At each end of its travel, a robot's shoulder axis is stopped by a steel lug that runs in a curved groove. A buffer at each end of the groove takes the blow.

- Groove: centre line 86.75 mm from the axis, 16 mm wide, 22 mm deep, with round ends of 8 mm radius.
- Lug: its ends are hollow, also to 8 mm radius. It reaches 15 mm into the groove.
- When the axis should stop, the centres of the lug's hollow and of the groove's round end are 24.1° apart.
- Load: the drive's peak of 1,500 N m, held, and more in a crash.
- After a crash the buffer may be spent, but lug and casting must not be. A fitter then replaces it.
- Coolant splash.
- Two per robot, 600 a year.

1,500 N m at 86.75 mm is 17.3 kN. Rubber would squash out of so small a groove, and metal would pass the blow to the casting. PA6 lies between: it yields before iron or steel does.

The buffer is a curved bar, 13 mm wide and 20 thick, with round ends that nest in both hollows. In the 16 mm groove it has 1.5 mm at each side to swell into. Its top lies 2 mm below the groove's mouth, so the lug meets 13 mm of its height. There the stress is 17,300 / (13 × 13) = 102 MPa, against 67 over the full section. It will take a set, which the brief allows.

The smaller end radius adds about 1° at each end, so the bar spans 26° between its end centres, with 0.1 mm left for elastic glue. I mill it from plate; 600 a year don't pay for a mould.

The part in CadQuery (millimetres):

```python
"""Shoulder buffer."""

import math
import cadquery as cq


def polar(radius, degrees):
    return radius * math.cos(math.radians(degrees)), radius * math.sin(math.radians(degrees))


def arc_slot(plane, radius, start, end, width):
    """A slot with round ends, counter-clockwise about the plane's origin between two angles."""
    middle, half = (start + end) / 2, width / 2
    inner, outer = radius - half, radius + half

    def tip(degrees, way):
        (x, y), (dx, dy) = polar(radius, degrees), polar(half, degrees + 90 * way)
        return x + dx, y + dy

    return (
        cq.Workplane(plane)
        .moveTo(*polar(inner, start))
        .threePointArc(polar(inner, middle), polar(inner, end))
        .threePointArc(tip(end, 1), polar(outer, end))
        .threePointArc(polar(outer, middle), polar(outer, start))
        .threePointArc(tip(start, -1), polar(inner, start))
        .close()
    )


# the steel ring whose lug runs between two nylon buffers
bore, outside = 161, 186
radius = (bore + outside) / 4

width, thick, long = 13, 20, 26  # width, thickness, degrees
buffer = arc_slot("XY", radius, 0, long, width).extrude(thick)

result = buffer
```
